- Takes torque from a thin flexible gear to a robot's forearm: 100 Nm peak, 200 Nm in an emergency stop, plus 300 N acting 500 mm out.
- Height zero is the face that the forearm's screws pull against; plus is toward the forearm.
- Forearm: 81 mm register, 1.5 mm deep, and eight M5 screws on 94 mm.
- Bearing ring: face at −8 mm, bore 86 mm, eight M5 threads 6.5 mm deep on 94 mm. An O-ring of 84 × 1 seals the bore.
- Flexible gear: boss 60.58 mm across, from −5.5 to +1.5 mm. A 72 mm collar under it has four 3.02 mm holes on 67 mm. Its 80.6 mm tube turns with the flange, and its floor lies at −10.2 mm.
- Bolt heads on the arm leave a clear circle of 113 mm.
- 5,000 a year; grease inside, welding dust outside.

Forearm, bearing ring and gear must share one axis, so a single C45 ring forging carries all three registers. The spigot and the boss's seat are ground true to each other.

The seat is 60.5 mm, so the boss goes in 0.08 mm tight, with about 6 mm of contact. Since a press fit alone may slip at peak torque and in an emergency stop, four 3 mm dowels are pressed into blind holes on 67 mm. In an emergency stop each carries 200 / 0.0335 / 4 = 1,490 N, or 211 MPa of shear.

The flange is 106 mm across, inside the bolt heads. Eight counterbored screws and eight M5 threads alternate on the 94 mm circle. The counterbores are 5.2 mm deep, so an M5 × 8 screw reaches 5.2 mm into the ring.

Underneath, an 82.4 mm recess clears the tube by 0.9 mm. The spigot round it is 1.8 mm thick, and 1.0 under its O-ring groove. A 0.4 mm recess round the boss takes a bead of sealant.

CAD program (CadQuery, mm):

```python
"""Output flange. Here z = 0 is the bearing ring's face, 8 mm below the brief's zero; plus is toward the forearm."""

import math
import cadquery as cq

BREAK = 0.3  # chamfer of plain edges
LEAD_IN = 0.5  # chamfer of pilots and seats
ROOT = 0.5  # radius in turned corners
DRILL_POINT = 140
PILOT_PLAY = 0.01  # of the spigot in the bearing ring, on the diameter; both faces ground, so that the flange runs true
CLEARANCE = {4: 4.5, 5: 5.5}
LENGTH = 68  # of the whole reducer, from its rear end to the top of the forearm's register
FLANGE_Z = 58.5  # bearing ring against flange, from the same rear end
INNER_BORE = 86
FLANGE_D = 106
FLANGE_H = 8
FLANGE_PILOT_D = 81
FLANGE_PCD, FLANGE_N, FLANGE_M, FLANGE_CSK = 94, 8, 5, 6.2
FLANGE_CBORE = 9
FLANGE_CBORE_DEPTH = 5.2
SEALANT_D, SEALANT_DEPTH = 63, 0.4  # takes a bead of sealant round the flexible gear's boss
FLANGE_SPIGOT_H, FLANGE_ROOM_D, FLANGE_ROOM_R = 5, 82.4, 3
BOSS_D = 60.5
BOSS_L = 7
DOWEL_D = 3
DOWEL_N = 4
DOWEL_PCD = 67
DOWEL_HOLE_DEPTH = 5
FLANGE_GROOVE = (1.3, 0.78)


def blind_hole(d, depth):
    """A blind hole below z = 0 that ends in the drill's point."""
    point = d / 2 / math.tan(math.radians(DRILL_POINT / 2))
    return (
        cq.Workplane("XZ")
        .polyline([(0, 0), (d / 2, 0), (d / 2, -depth), (0, -depth - point)])
        .close()
        .revolve(360, (0, 0, 0), (0, 1, 0))
    )


def from_below(z=0):
    """A work plane for holes that are drilled upward."""
    return cq.Workplane(cq.Plane(origin=(0, 0, z), xDir=(1, 0, 0), normal=(0, 0, -1)))


top, spigot_d = LENGTH - FLANGE_Z, INNER_BORE - PILOT_PLAY
groove_d, groove_z, half = INNER_BORE - 2 * FLANGE_GROOVE[1], -FLANGE_SPIGOT_H / 2, FLANGE_GROOVE[0] / 2
spigot_r, groove_r, flange_r = spigot_d / 2, groove_d / 2, FLANGE_D / 2
pilot_r, boss_r, room_r = FLANGE_PILOT_D / 2, BOSS_D / 2, FLANGE_ROOM_D / 2
boss_z = top - BOSS_L

flange = (
    cq.Workplane("XZ")
    .moveTo(room_r, -FLANGE_SPIGOT_H)
    # spigot and its groove
    .lineTo(spigot_r - LEAD_IN, -FLANGE_SPIGOT_H)
    .lineTo(spigot_r, -FLANGE_SPIGOT_H + LEAD_IN)
    .lineTo(spigot_r, groove_z - half)
    .lineTo(groove_r, groove_z - half)
    .lineTo(groove_r, groove_z + half)
    .lineTo(spigot_r, groove_z + half)
    .lineTo(spigot_r, -ROOT)
    .radiusArc((spigot_r + ROOT, 0), ROOT)
    # flange
    .lineTo(flange_r - BREAK, 0)
    .lineTo(flange_r, BREAK)
    .lineTo(flange_r, FLANGE_H - LEAD_IN)
    .lineTo(flange_r - LEAD_IN, FLANGE_H)
    .lineTo(pilot_r + ROOT, FLANGE_H)
    .radiusArc((pilot_r, FLANGE_H + ROOT), ROOT)
    # forearm's register
    .lineTo(pilot_r, top - LEAD_IN)
    .lineTo(pilot_r - LEAD_IN, top)
    .lineTo(SEALANT_D / 2, top)
    .lineTo(SEALANT_D / 2 - SEALANT_DEPTH, top - SEALANT_DEPTH)
    .lineTo(boss_r, top - SEALANT_DEPTH)
    # seat of the boss and room below it
    .lineTo(boss_r, boss_z + LEAD_IN)
    .lineTo(boss_r + LEAD_IN, boss_z)
    .lineTo(room_r - FLANGE_ROOM_R, boss_z)
    .radiusArc((room_r, boss_z - FLANGE_ROOM_R), FLANGE_ROOM_R)
    .close()
    .revolve(360, (0, 0, 0), (0, 1, 0))
)

flange = (
    flange.copyWorkplane(cq.Workplane("XY", origin=(0, 0, FLANGE_H)))
    .polarArray(FLANGE_PCD / 2, 0, 360, FLANGE_N)
    .hole(CLEARANCE[FLANGE_M], FLANGE_H)
    .polarArray(FLANGE_PCD / 2, 0, 360, FLANGE_N)
    .cskHole(FLANGE_CBORE, FLANGE_CBORE + 2 * BREAK, 90, FLANGE_CBORE_DEPTH)
    .polarArray(FLANGE_PCD / 2, 180 / FLANGE_N, 360, FLANGE_N)
    .cskHole(FLANGE_M, FLANGE_CSK, 90, FLANGE_H)
)

dowel_hole = blind_hole(DOWEL_D, DOWEL_HOLE_DEPTH).val()
dowel_holes = (
    from_below(boss_z)
    .polarArray(DOWEL_PCD / 2, 0, 360, DOWEL_N)
    .eachpoint(lambda loc: dowel_hole.moved(loc), True)
)

result = flange.cut(dowel_holes)
```
